Each eye of a plush toy has a clear domed lens, which a ring must hold to the hard shell while it covers the cut edge of the face cloth. Two per toy, 60,000 a year.

Levels are along the eye's axis from the cloth's outer face; minus is inward.

- Shell: ABS, from -3 to -5.2 mm, with a 33.4 mm hole. Three ledges, 4.5 mm wide, stand in the hole at 60°, 180° and 300°.
- Lens: 31.0 mm across, its edge at +0.4 mm. Lugs 6 mm wide at the same angles reach 33.2 mm diameter, with tops at -0.4 mm.
- Cloth: 3 mm thick, to be squeezed to 2.6 mm.
- A pale cloth border of 39.4 mm outside diameter runs 220° round the ring; at least 1.5 mm of its width stays visible.
- A foam ring lies behind the shell; stay in front of it.
- A pull of 90 N on the lens must not free it.

With a shell of ABS, a rim of ABS can be solvent-welded to it, leaving no clip for fingers to work loose. It is injection moulded and parts under the bead.

The bead is 35 mm outside and 31.2 mm inside, and leaves 2.2 mm of the border in view. Its underside at -0.4 mm squeezes the cloth to 2.6 mm and lies on the lens's lugs. The 33.3 mm skirt reaches -5.1 mm, just short of the shell's inner face, with a 0.3 mm lead-in. Three gaps, 7 mm wide, let lugs and ledges through.

About 84 mm of skirt remains, welded over 1.8 mm: 90 N on 150 mm² is 0.6 MPa. The bead over the gaps is weaker, since there it carries each lug as a short bridge. A pull test on samples has to prove it.

The part in CadQuery (millimetres):

```python
"""Eye rim."""

import math
import cadquery as cq

FUR = 2  # knit backing with its pile laid flat; single hairs are left off
BACKING = 1
RIM_D, CLEAR_D, BEAD_H, SKIRT_D = 35, 31.2, 1.3, 33.3
CLAMP = -0.4  # underside of the rim's bead: it squeezes cloth and backing from 3 to 2.6
LUG_ANGLES = (60, 180, 300)
LUG_GAP = 7
DOME_EDGE = 0.4
SEAT = -FUR - BACKING  # face of the core's eye socket
WALL = 2.2
DRAFT = 0.6
PLAY = 0.1

inner, skirt, outer, end = CLEAR_D / 2, SKIRT_D / 2, RIM_D / 2, SEAT - WALL + PLAY
lean = (CLAMP - end) * math.tan(math.radians(DRAFT))

# bead, and a skirt with a lead-in that is solvent-welded into the shell's window
rim = (
    cq.Workplane("XZ")
    .moveTo(outer, DOME_EDGE)
    .threePointArc(((inner + outer) / 2, BEAD_H), (inner, DOME_EDGE))
    .lineTo(inner, CLAMP)
    .lineTo(inner + lean, end)
    .lineTo(skirt - lean - 0.3, end)
    .lineTo(skirt - lean, end + 0.3)
    .lineTo(skirt, CLAMP)
    .lineTo(outer, CLAMP)
    .close()
    .revolve(360, (0, 0, 0), (0, 1, 0))
)

# gaps for the dome's lugs and the shell's ledges
gaps = (
    cq.Workplane("XY")
    .workplane(offset=CLAMP)
    .polarArray(inner, LUG_ANGLES[0], 360, len(LUG_ANGLES))
    .rect(LUG_GAP, LUG_GAP)
    .extrude(2 * end, taper=-DRAFT)
)

result = rim.cut(gaps)
```
